- Turns a piston's 7 mm lift into the radial travel of three gripper jaws, and pulls them back.
- Datum: the axis, at the floor of three 9.5 mm channels, 120° apart, on which this part stops when down.
- Below: a sealed 14 mm guide hole, 7.7 mm long, then the piston. Its 14 mm seat takes this part's end 16.7 mm below the datum, with an M5 screw and an O-ring 6 × 1.5.
- In each jaw: a T-slot 7.6 mm wide and 3.12 mm thick, open 4.4 mm wide between 3 mm lips. It rises towards the axis at 48° to the jaw's travel. When down, its outer face crosses 4 mm height 18.1 mm from the axis. For assembly the jaws are drawn 11 mm out, and the hooks drop from above into the slots' mouths, 4.1 mm long, in the jaws' tops.
- Above: a cover 14.5 mm over the datum.
- Thrust at 7 bar: 1,374 N up, 1,268 N down; ten million cycles.
- Yearly need: 1,000.

Rod and hooks rub for ten million cycles while the arms take a blow whenever the jaws close empty. That asks for a hard skin on a tough core: 16MnCr5, turned from bar, milled, case-hardened and ground.

Making rod and head in one piece leaves no joint between rod and hooks. The rod is 13.94 mm, with 0.06 mm of play in its hole, a 30° lead-in for the seal and a 13.2 mm relief for the grinding wheel.

The head is 7.3 mm high: 7.3 + 7 = 14.3 mm, which clears the cover by 0.2 mm. Its three arms are 7.2 mm wide, with 3.5 mm radii between them.

Each hook is 3 mm thick on a 4 mm web. The grooves behind it run out through the arm's flanks, so a plain wheel can grind them.

The rod's end has an M5 thread 9.5 mm deep and a seat of 9.1 × 1.15 mm for the O-ring.

CAD program (CadQuery, mm):

```python
"""Wedge. Its origin is the rod's end, 16.7 mm below the datum.

GUIDE_FLOOR, CHANNEL_FLOOR and the names in _Z count from the gripper's base, 24 mm below the datum.
"""

import math
import cadquery as cq

RAMP_ANGLE = 48  # between each hook and its jaw's path
LEAD_ANGLE = 30  # of the lead-ins that a seal passes
LEAD_RUN = 1 / math.tan(math.radians(LEAD_ANGLE))
POINT_ANGLE = 140  # of the blind holes' floors
M5 = (5, 0.8, 4.2)
GUIDE_FLOOR = 28
CHANNEL_FLOOR = 24  # the wedge's arms land on it when the jaws close empty
RING_T = 0.8
RING_Z = 2  # underside of the retaining ring that holds the plug in the piston's bore
PLUG_Z = RING_Z + RING_T
PISTON_HUB_H = 6
PISTON_GAP_UNDER = 0.5  # between the piston, when down, and the plug that closes its bore
PILOT_DEPTH = 2  # the rod's seat in the piston
PISTON_Z = PLUG_Z + PISTON_GAP_UNDER
ROD_HOLE = 14
ROD_PLAY = 0.06
ROD_LEAD = 0.5
ROD_RELIEF_D = 13.2  # run-out for the grinding wheel
ROD_RELIEF_W = 0.9
ROD_THREAD = 9.5
ROD_DRILLED = 10.8
JOINT_SEAT_D = 9.1
JOINT_SEAT_DEPTH = 1.15
HEAD_H = 7.3
HEAD_D = 38  # leaves each hook a toe a third as long as the mouth that it drops into
HEAD_ROOT_R = 3.5  # between the arms
HEAD_STEP = 0.3  # the arms' flanks run this far on into the rod
HOOK_W = 7.2
HOOK_T = 3
HOOK_WEB = 4
HOOK_LEAD = 0.5  # chamfers on the hook's toe and round the T-slot's mouth
HOOK_ROOM = 0.4  # beside web and hook, and under the lips
LIP_T = 3  # the jaw's lips behind the hook
RAMP_AT = 18  # closed, the ramp crosses the guide's floor this far from the axis
ROD_D = ROD_HOLE - ROD_PLAY
WEDGE_Z = PISTON_Z + PISTON_HUB_H - PILOT_DEPTH
ROD_L = CHANNEL_FLOOR - WEDGE_Z
UP = (True, True, False)


def point_length(d):
    return d / 2 / math.tan(math.radians(POINT_ANGLE / 2))


def ramp(x, z):
    """The hook's outer face through x, z: it looks up and out, and its x runs down the slope."""
    a = math.radians(RAMP_ANGLE)
    return cq.Plane(origin=(x, 0, z), xDir=(math.cos(a), 0, -math.sin(a)), normal=(math.sin(a), 0, math.cos(a)))


WEDGE_RAMP = ramp(RAMP_AT, GUIDE_FLOOR - WEDGE_Z)


def turned(points):
    """A turned piece, from its half section's (radius, z) corners."""
    return cq.Workplane("XZ").polyline(points).close().revolve(360, (0, 0, 0), (0, 1, 0))


rod, relief, top = ROD_D / 2, ROD_RELIEF_D / 2, ROD_L + HEAD_H

# Turned: the rod, and a disc for the head
wedge = turned([
    (0, 0), (rod - ROD_LEAD, 0), (rod, ROD_LEAD * LEAD_RUN), (rod, ROD_L - ROD_RELIEF_W), (relief, ROD_L - ROD_RELIEF_W),
    (relief, ROD_L), (HEAD_D / 2 - HOOK_LEAD, ROD_L), (HEAD_D / 2, ROD_L + HOOK_LEAD), (HEAD_D / 2, top), (0, top)])

# Three arms
arms = (
    cq.Workplane("XY", origin=(0, 0, ROD_L - HEAD_STEP))
    .polarArray(HEAD_D / 2, 0, 360, 3)
    .box(HEAD_D, HOOK_W, HEAD_H + HEAD_STEP, centered=UP)
    .edges("|Z")
    .edges(cq.selectors.BoxSelector((-HOOK_W, -HOOK_W, 0), (HOOK_W, HOOK_W, top)))
    .fillet(HEAD_ROOT_R)
)
between_arms = (
    cq.Workplane("XY", origin=(0, 0, ROD_L - HEAD_STEP))
    .circle(HEAD_D)
    .extrude(HEAD_H + HEAD_STEP)
    .cut(arms)
)
wedge = wedge.cut(between_arms)

# Each ends in a sloping hook: its outer face, and a groove in each flank for the jaw's lips, open to a plain wheel
groove = (HOOK_W - HOOK_WEB) / 2
outside = cq.Workplane(WEDGE_RAMP).box(HEAD_D, 2 * HOOK_W, HEAD_H, centered=UP)
grooves = (
    cq.Workplane(WEDGE_RAMP)
    .workplane(offset=-HOOK_T - LIP_T - HOOK_ROOM)
    .pushPoints([(0, side * (HOOK_WEB / 2 + groove)) for side in (-1, 1)])
    .box(HEAD_D, 2 * groove, LIP_T + HOOK_ROOM, centered=UP)
)
for angle in (0, 120, 240):
    wedge = wedge.cut(outside.rotate((0, 0, 0), (0, 0, 1), angle))
    wedge = wedge.cut(grooves.rotate((0, 0, 0), (0, 0, 1), angle))

# The rod's end: seat for the joint seal, thread for the piston screw
seat, thread, drilled = JOINT_SEAT_D / 2, M5[0] / 2, M5[2] / 2
wedge = wedge.cut(turned([
    (0, 0), (seat, 0), (seat, JOINT_SEAT_DEPTH), (thread, JOINT_SEAT_DEPTH), (thread, ROD_THREAD),
    (drilled, ROD_THREAD), (drilled, ROD_DRILLED), (0, ROD_DRILLED + point_length(M5[2]))]))

result = wedge
```
